At its cake end the press screw needs a shaft that runs in the tail bearing and carries the spring gear of the outlet cone. We build 60 a year.

Datum is the end face of the screw's core, measuring outward. The core is bored 73 mm, 72 deep. Two acetal bushes of 59.9 mm bore stand still while the shaft turns in them. The cone's works between 15 and 120, the spring seat's between 145 and 244. Two M56 x 2 bronze nuts, 25 mm long each, are set by hand between 219 and 313; the far end is only used with the spring slack. The bearing's 50 mm inner ring covers 316 to 368.

The spring pulls on the nuts with up to 4,780 N. The bearing carries about 650 N of weight. Parts must slide on from the free end. Juice and wash water get here.

Everything slides on from the free end, so the diameters step down that way: 59.7 mm for the bushes, M56 x 2 for the nuts, 49.97 mm for the bearing. The bushes run with 0.2 mm of play.

The shaft is turned from 304 bar. A 72.9 mm plug, 70 long, lines it up in the core, and a 78 mm collar beside it takes the weld.

The thread runs from 223 to 307 behind a 4 mm relief, 53 mm across, where the tool can run out. Fully backed off, the outer nut overhangs the thread by 6 mm, which is harmless with the spring slack.

Stresses are low. The spring's pull is 2 MPa in the relief, and 650 N at the bearing bends the shaft with about 10 MPa at the collar.

CAD program (FreeCAD, mm):

```python
"""Tail shaft."""

import FreeCAD as App
import Part
from FreeCAD import Vector

CORE_END = -95
CORE_SOCKET = 73
PLUG_L = 70
TAIL_PLUG_D = CORE_SOCKET - 0.1
TAIL_COLLAR_D = 78
COLLAR_L = 9
SLIDE_D = 60
THREAD_D = 56
THREAD_Y = -318
THREAD_END = -402
NECK_D = 53
NECK_W = 4
BEARING_D = 50
SHAFT_END = -470


def turned(*profile):
    """A round piece about z from the (diameter, z) corners of its section."""
    points = [Vector(d / 2, 0, z) for d, z in profile]
    section = Part.Face(Part.makePolygon(points + points[:1]))
    return section.revolve(Vector(0, 0, 0), Vector(0, 0, 1), 360)


def tail_shaft_profile():
    """From the bearing end; z = 0 is the core's end."""
    end, thread, neck = (CORE_END - y for y in (SHAFT_END, THREAD_END, THREAD_Y + NECK_W))
    journal, slide = BEARING_D - 0.03, SLIDE_D - 0.3  # pressing closes a bush by 0.1
    return [(journal - 4, end), (journal, end - 2), (journal, thread), (THREAD_D, thread - 3), (THREAD_D, neck), (slide, neck - 3),
            (slide, COLLAR_L), (TAIL_COLLAR_D, COLLAR_L), (TAIL_COLLAR_D, 0), (TAIL_PLUG_D, 0), (TAIL_PLUG_D, 2 - PLUG_L), (TAIL_PLUG_D - 4, -PLUG_L)]


shaft = turned((0, CORE_END - SHAFT_END), *tail_shaft_profile(), (0, -PLUG_L))

# relief of the M56 x 2 thread
relief_base = Vector(0, 0, CORE_END - THREAD_Y - NECK_W)
relief = Part.makeCylinder(SLIDE_D / 2, NECK_W, relief_base).cut(
    Part.makeCylinder(NECK_D / 2, NECK_W, relief_base)
)

result = shaft.cut(relief)
Part.show(result)
```
